Between a pump's casing and the bracket that carries its motor sits the wall that holds back 12 bar of water (16 on test) and houses the shaft seal. Counting from the casing's joint face, plus toward the impeller: the casing has a Ø174 H7 bore from 0 to 35, which the water's spiral breaks into beyond 19, and the impeller's back shroud turns at +29 with a Ø70 ring from there to +17, whose leakage must be throttled; the seal's fixed ring has its face at -5.5 and needs a Ø43 seat with its floor 7.5 behind that face, round a Ø28 shaft; the bracket, whose face lies at -4, centres on a Ø186 diameter with a recess 3.3 deep, and six M10 screws on a 220 circle clamp everything. The water reaches 70 °C, and 6,000 pieces are needed a year.

This wall also lines up impeller, seal and bracket, so the rim that centres the bracket is turned first, and its spigot, neck bore and seal seat are then turned in one chucking, located on that rim. It is sand-cast grey iron with a cored, hollow back.

The wall is 9 mm thick. Taken as a clamped disc of 77.5 mm radius, it sees 0.75 × 1.2 × (77.5/9)² = 67 MPa at 12 bar, well below the iron's 200 MPa.

A spigot 0.08 mm under Ø174 enters the casing. Its groove, Ø168.4 × 4.8, squeezes a 3.5 mm O-ring to 2.8 mm, or 20%. A Ø70.5 bore, 11 mm long, throttles the leakage round the impeller's ring.

Outside the spigot, a 4 mm flange with six lugs and Ø11 holes is clamped between casing and bracket. Behind it, a short rim centres the bracket. The shaft passes through a Ø34 hole.

CAD program (FreeCAD, mm):

```python
"""Back cover. The casing's back wall and seal chamber; only the edge of its flange shows, which the screws clamp between casing and bracket.

X runs along the shaft toward the motor, and the casing's joint face is X = 44: the brief's +29 is X = 15 here.
"""

import math
import FreeCAD as App
import Part
from FreeCAD import Vector

IRON_STOCK = 2.5  # on the machined faces of sand castings
CASING_BACK_X, RING_R = 44, 103
LUG_R = 12
LUG_CIRCLE = 220
LUG_COUNT = 6
CHAMBER_D = 174  # base circle of the volute and seat of the cover
IMPELLER_X = 7  # middle of the impeller's outlet
NECK_RING_D = 70
NECK_RING_PLAY = 0.5
HUB_BACK_X = IMPELLER_X + 16
COVER_X, COVER_RIM_D, COVER_RIM_T = IMPELLER_X + 12, 186, 7
COVER_INSET = 2
COVER_WALL = 9  # about 67 MPa at 12 bar, taken as a clamped disc
ORING_X = 37
ORING_GROOVE_W = 4.8
ORING_GROOVE_D = 168.4
SEAL_FACE_X, SEAT_D, SEAT_L = HUB_BACK_X + 26.5, 43, 7.5
SPIGOT_PLAY, SHAFT_HOLE_D, NECK_RING_L = 0.08, 34, 11
BRACKET_X = 48
CLEARANCE = {4: 4.5, 5: 5.5, 6: 6.6, 10: 11}  # ISO 273
CASING_SCREW = (10, 35)

ORIGIN, AXIS_X = Vector(0, 0, 0), Vector(1, 0, 0)


def polar(radius, angle):
    return radius * math.cos(math.radians(angle)), radius * math.sin(math.radians(angle))


def outline(points):
    """A closed face through (x, radius) corners, a half section on XY; a third number rounds that corner (not the first)."""
    corners = [Vector(p[0], p[1], 0) for p in points]
    edges, last = [], corners[0]
    for i in range(1, len(points)):
        corner = corners[i]
        if len(points[i]) == 3:
            radius = points[i][2]
            back = (corners[i - 1] - corner).normalize()
            ahead = (corners[(i + 1) % len(corners)] - corner).normalize()
            half = back.getAngle(ahead) / 2
            start = corner + back * (radius / math.tan(half))
            middle = corner + (back + ahead).normalize() * (radius / math.sin(half) - radius)
            end = corner + ahead * (radius / math.tan(half))
            edges.append(Part.LineSegment(last, start).toShape())
            edges.append(Part.Arc(start, middle, end).toShape())
            last = end
        else:
            edges.append(Part.LineSegment(last, corner).toShape())
            last = corner
    edges.append(Part.LineSegment(last, corners[0]).toShape())
    return Part.Face(Part.Wire(edges))


def band(x0, x1, d0, d1):
    """The half section of a plain ring between two stations and two diameters."""
    return outline([(x0, d0 / 2), (x1, d0 / 2), (x1, d1 / 2), (x0, d1 / 2)])


LUG_SPOTS = [polar(LUG_CIRCLE / 2, 360 / LUG_COUNT * k) for k in range(LUG_COUNT)]


def lug(x, inset=0):
    """The edges of one screw lug on +y with its flanks and fillets, and of the ring up to the next lug."""
    ring_r, lug_r, fillet_r = RING_R - inset, LUG_R - inset, 5 + inset
    flank = 62  # direction square to the flank

    # the fillet's centre lies fillet_r outside both ring and flank
    reach = LUG_CIRCLE / 2 * math.cos(math.radians(flank)) + lug_r + fillet_r
    angle = flank - math.degrees(math.acos(reach / (ring_r + fillet_r)))
    centre = Vector(x, *polar(ring_r + fillet_r, angle))

    tip = Vector(x, LUG_CIRCLE / 2 + lug_r, 0)
    side = Vector(x, LUG_CIRCLE / 2, 0) + Vector(0, *polar(lug_r, flank))
    foot = centre - Vector(0, *polar(fillet_r, flank))
    bend = centre - Vector(0, *polar(fillet_r, (flank + angle) / 2))
    root = Vector(x, *polar(ring_r, angle))
    side2, foot2, bend2, root2 = [Vector(p.x, p.y, -p.z) for p in (side, foot, bend, root)]
    between = Vector(x, *polar(ring_r, 180 / LUG_COUNT))
    next_root = Vector(x, *polar(ring_r, 360 / LUG_COUNT - angle))

    return [Part.Arc(root2, bend2, foot2).toShape(),
            Part.LineSegment(foot2, side2).toShape(),
            Part.Arc(side2, tip, side).toShape(),
            Part.LineSegment(side, foot).toShape(),
            Part.Arc(foot, bend, root).toShape(),
            Part.Arc(root, between, next_root).toShape()]


def lugged_ring(x, inset=0):
    """The outline that casing, back cover and bracket share: a ring with six screw lugs."""
    edges = [edge.rotated(ORIGIN, AXIS_X, 360 / LUG_COUNT * k) for k in range(LUG_COUNT) for edge in lug(x, inset)]
    return Part.Face(Part.Wire(edges))


def cover_spigot():
    """The outline (x, radius) that enters the casing, up to the flange."""
    spigot, rim = (CHAMBER_D - SPIGOT_PLAY) / 2, (COVER_RIM_D - SPIGOT_PLAY) / 2
    return [(COVER_X, spigot - 1), (COVER_X + 2, spigot), (CASING_BACK_X, spigot), (CASING_BACK_X, rim)]


def cover_rim():
    """The rim that centres in the bracket, from its back."""
    rim, back = (COVER_RIM_D - SPIGOT_PLAY) / 2, CASING_BACK_X + COVER_RIM_T
    return [(back, rim - 0.5), (back - 0.5, rim)]


def seal_seat():
    """The bore for the seal's cup, with its lead-in."""
    floor = SEAL_FACE_X + SEAT_L
    return [(SEAL_FACE_X + 0.5, SEAT_D / 2 + 0.6), (SEAL_FACE_X + 2, SEAT_D / 2), (floor, SEAT_D / 2), (floor, SHAFT_HOLE_D / 2), (floor + 6, SHAFT_HOLE_D / 2)]


def cover_cast_faces():
    """The hollow of the back from the hub outward, and the seal chamber from the neck ring inward."""
    wall = COVER_X + COVER_WALL
    return ([(seal_seat()[-1][0], 33, 5), (wall, 43, 4), (wall, 77.5, 4), (CASING_BACK_X + COVER_RIM_T, 79)],
            [(COVER_X + NECK_RING_L, (NECK_RING_D + NECK_RING_PLAY) / 2 - IRON_STOCK), (seal_seat()[0][0], 28.5, 3)])


ring, (hollow, chamber) = (NECK_RING_D + NECK_RING_PLAY) / 2, cover_cast_faces()

flange_t = BRACKET_X - CASING_BACK_X
flange = lugged_ring(CASING_BACK_X, COVER_INSET).extrude(Vector(flange_t, 0, 0))
flange = flange.cut(Part.makeCylinder(CHAMBER_D / 2, flange_t, Vector(CASING_BACK_X, 0, 0), AXIS_X))
for y, z in LUG_SPOTS:
    flange = flange.cut(Part.makeCylinder(CLEARANCE[CASING_SCREW[0]] / 2, flange_t, Vector(CASING_BACK_X, y, z), AXIS_X))

section = outline([(COVER_X, ring + 0.5), (COVER_X + 0.5, ring), (COVER_X + NECK_RING_L, ring), *chamber, *seal_seat(), *hollow, *cover_rim(), *reversed(cover_spigot())])
cover = section.revolve(ORIGIN, AXIS_X, 360)
groove = band(ORING_X - ORING_GROOVE_W / 2, ORING_X + ORING_GROOVE_W / 2, ORING_GROOVE_D, CHAMBER_D)
cover = cover.cut(groove.revolve(ORIGIN, AXIS_X, 360))
cover = cover.fuse(flange).removeSplitter()

result = cover
Part.show(result)
```
